In a drum gripper, one push rod works three jaws through this part, which shares the rod's force among three pairs of links 120° apart. The rod comes from above: it has a 30 mm shoulder that rests on the part and an M16 end that passes through to a nut, 24 mm across flats. Each pair of links hangs on a 16 mm pin, square to the radius, 70 mm from the rod's axis; the links' inner faces are 26 mm apart. The cylinder pulls up with as much as 9.2 kN to close the jaws and moves the part by 95 mm. 150 are made a year.

All three pins lie at one height and the rod stands square to them, so a flat three-armed star is enough. I laser cut it from 25 mm C45 plate, drill the middle to 17 mm for the rod and ream each arm across for its pin.

The arms are 25 mm wide, which leaves half a millimetre to the link on each side. Each carries a third of the pull, 3.1 kN. At the edge of the 48 mm hub that bends the square section with 3,060 x 46 / 2,604 = 54 MPa.

The plate's thickness also leaves 4.5 mm of steel above and below each 16 mm pin hole. The arms end 15 mm beyond the pins. The hub gives the rod's shoulder and the nut full faces, so the nut can clamp the star hard.

CAD program (build123d, mm):

```python
"""Crosshead."""

from build123d import *

LEGS = (0, 120, 240)
LEG_PIN = 16
CROSSHEAD_R = 70
CROSSHEAD_T = 25
CROSSHEAD_HUB = 24
CROSSHEAD_OVER = 15
CROSSHEAD_HOLE = 17


def holes(d, *centres):
    with Locations(*(centres or [(0, 0)])):
        Circle(d / 2, mode=Mode.SUBTRACT)


def facing(point, way):
    """A place at the point, with its z along the way."""
    return Plane(point, z_dir=way).location


with BuildPart() as part:
    with BuildSketch():
        Circle(CROSSHEAD_HUB)
        with PolarLocations(0, len(LEGS)):
            Rectangle(CROSSHEAD_R + CROSSHEAD_OVER, CROSSHEAD_T, align=(Align.MIN, Align.CENTER))
        holes(CROSSHEAD_HOLE)
    extrude(amount=CROSSHEAD_T)
    with Locations(*[Rot(0, 0, a) * facing((CROSSHEAD_R, 0, CROSSHEAD_T / 2), (0, 1, 0)) for a in LEGS]):
        Cylinder(LEG_PIN / 2, CROSSHEAD_T, mode=Mode.SUBTRACT)

result = part.part
```
